Design the rack by which a hand-cranked screw turns the cross shaft that moves a circuit breaker in its cradle.

Measure y from the front edge of the cradle's side plates and z from the floor, with the breaker connected:

- Pinion: 20 teeth, module 1.5, 20° pressure angle, 24 mm wide, axis at y 119, z 23.
- Screw nut: bronze, 24 mm long and 32 mm wide, centred at y 58, underside at z 8. Two M4 × 30 screws come down through it, 11.5 mm either side of the middle, and end at z 3.
- Pan: the rack slides on it at z 2.28.
- Guide plates: 32.6 mm apart.

From connected, the rack travels 19.5 mm to the rear and 0.5 mm to the front. The thrust is 3.3 kN either way, from 8 Nm on an M12 screw. Greased, indoors, −5 to 40 °C; 3,000 a year.

Tooth strength decides the material. With a form factor of 0.48 for a rack, 3300 N on a 24 mm face gives 3300 / (24 × 1.5 × 0.48) = 191 MPa at the root, which tempered 42CrMo4 carries. The blank is sawn from flat, the nut's seat milled and tapped, the teeth cut and the whole zinc plated.

The rack is 32 mm wide and so has 0.3 mm of play to each guide plate. It lies flat on the pan, which takes the downward push of the teeth; 3.8 mm of steel remains under the roots.

The nut sits in a seat 1.5 mm deep and 24.06 mm long. Its shoulders take the thrust on 32 × 1.5 = 48 mm², at 69 MPa, so the M4 screws only resist lifting and tipping.

Nine tooth gaps cover the working travel of 19 mm, four pitches of 4.71 mm, with neighbouring teeth in mesh at both ends.

The part in CadQuery (millimetres):

```python
"""Rack."""

import math
import cadquery as cq

GA13 = 2.28
CROSS_SHAFT = (119, 23)
MODULE = 1.5
PINION_TEETH = 20
BACKLASH = 0.06
RACK_GAPS = range(-6, 3)
PINION_R = MODULE * PINION_TEETH / 2
NUT_Y, NUT_LENGTH, NUT_HALF, NUT_SCREW_X = 58, 24, 16, 11.5

line, pitch, slope = CROSS_SHAFT[1] - PINION_R, math.pi * MODULE, math.tan(math.radians(20))
gap = [(s * (pitch / 4 + BACKLASH / 2 + h * slope), line + h) for s, h in ((-1, 2), (-1, -1.25 * MODULE), (1, -1.25 * MODULE), (1, 2))]

rack = (
    cq.Workplane("YZ")
    .moveTo(40, GA13)
    .lineTo(CROSS_SHAFT[0] + 2.6 * pitch, GA13)
    .lineTo(CROSS_SHAFT[0] + 2.6 * pitch, line + MODULE)
    .lineTo(40, line + MODULE)
    .close()
    .extrude(NUT_HALF, both=True)
)

nut_seat = (
    cq.Workplane("YZ")
    .center(NUT_Y, line + 2)
    .rect(NUT_LENGTH + 0.06, 4)
    .extrude(NUT_HALF, both=True)
)
rack = rack.cut(nut_seat)

tooth_gap = cq.Workplane("YZ").polyline(gap).close().extrude(NUT_HALF, both=True)
for k in RACK_GAPS:
    rack = rack.cut(tooth_gap.translate((0, CROSS_SHAFT[0] + k * pitch, 0)))

screw_holes = (
    cq.Workplane("XY")
    .pushPoints([(-NUT_SCREW_X, NUT_Y), (NUT_SCREW_X, NUT_Y)])
    .circle(4 / 2)
    .extrude(line)
)
result = rack.cut(screw_holes)
```
